A wheel pushes the lowest card of a deck out through a slot, and friction drags the second card along. Design the piece above the slot that lets the first pass and stops the second. Cards are 0.3 mm thick. Heights count from the lowest card's underside.

The piece lives in a recess in the wall, 24.3 mm wide and 2.4 deep, open toward the deck and reaching up to 34.5 mm. In the recess are two M2.5 threads, 4 mm to the right of the middle as seen from the deck, at heights 16.5 and 26.5; their screws have flat heads 7 mm across and 0.8 high. Nothing may stand out into the deck. The wheel's tread may run out by 0.1 mm, so a rubber lip, 14 x 10 x 1 mm, is to assist at 0.4 mm height and must be free to bend outward.

Height has to be set by hand to a tenth. The cards push with under 1 N. Two a year.

The gap must exceed one card and stay below two: 0.5 mm clears the first by 0.2 and stops the second by 0.1. Two square feet, each 4.85 mm wide, set it. A sloped foot would let the second card lift the deck and wedge itself under; a square one gives it nothing to climb.

Between the feet lies a 1 mm deep seat for the rubber lip, placed so that the lip stands 0.1 mm proud. Below the seat the gate is cut right through for 4.7 mm, so the lip can bend.

The plate is 24 mm wide, 33 tall and 2.4 thick, flush with the wall. Two slots allow 1 mm of adjustment each way, and a recess 0.8 mm deep sinks the screw heads.

PLA, printed solid on its back in 0.1 mm layers, is stiff enough for under 1 N. In this position the edge of each foot is one unbroken bead.

CAD program (OpenSCAD, mm):

```openscad
// Gate. Its two square feet, on y = 0, let one card pass and take no lift from the others; z points to the deck

$fn = 96;
eps = 0.01;

PUSH = 0.2;  // play of printed fits
SLIDE = 0.3;
LEAD_IN = 0.4;
WAFER_HEAD = [7, 0.8];  // of the gate's M2.5 screws
GATE_GAP = 0.5;  // from the lowest card's underside to the gate's hard feet: more than one card, less than two
LIP_GAP = 0.4;  // to its rubber lip, which holds the second card at a low spot of the wheel and gives at a high one
GATE_W = 24;
GATE_T = 2.4;
GATE_TALL = 33;
GATE_TRAVEL = 2;
GATE_SEAT = GATE_T - WAFER_HEAD[1];  // left under the screw heads
GATE_BOLT_Y = -4;  // the screws sit at x = 4, at these heights above the feet, which are 0.5 above the lowest card's underside
GATE_BOLT_HS = [16, 26];
LIP_W = 14;
LIP_TALL = 10;
LIP_T = 1;
LIP_FREE = 4.8;
LIP_OUT = GATE_GAP - LIP_GAP;

// A box between the given limits.
module block(xs, ys, zs) {
    translate([xs[0], ys[0], zs[0]])
        cube([xs[1] - xs[0], ys[1] - ys[0], zs[1] - zs[0]]);
}

// A slot along y, centred on the origin; travel is between the centres of its ends.
module slot(travel, width) {
    hull()
        for (y = [-travel / 2, travel / 2])
            translate([0, y]) circle(d = width);
}

// The plate, with a lead-in along both sides of its z = 0 face.
module plate() {
    translate([0, GATE_TALL, 0])
        rotate([90, 0, 0])
            linear_extrude(GATE_TALL)
                polygon([
                    [-GATE_W / 2 + LEAD_IN, 0],
                    [GATE_W / 2 - LEAD_IN, 0],
                    [GATE_W / 2, LEAD_IN],
                    [GATE_W / 2, GATE_T],
                    [-GATE_W / 2, GATE_T],
                    [-GATE_W / 2, LEAD_IN]
                ]);
}

low = GATE_BOLT_HS[0];
high = GATE_BOLT_HS[1];
across = [-(LIP_W + SLIDE) / 2, (LIP_W + SLIDE) / 2];

difference() {
    plate();
    block(across, [-eps, LIP_TALL - LIP_OUT], [GATE_T - LIP_T, GATE_T + eps]);  // seat of the lip
    block(across, [-eps, LIP_FREE - LIP_OUT], [-eps, GATE_T + eps]);  // the lip swings here
    for (y = [low, high])
        translate([-GATE_BOLT_Y, y, -eps])
            linear_extrude(GATE_T + 2 * eps)
                slot(GATE_TRAVEL, 2.5 + PUSH);
    translate([-GATE_BOLT_Y, (low + high) / 2, GATE_SEAT])
        linear_extrude(GATE_T)
            slot(high - low + GATE_TRAVEL, WAFER_HEAD[0] + 2 * PUSH);
}
```
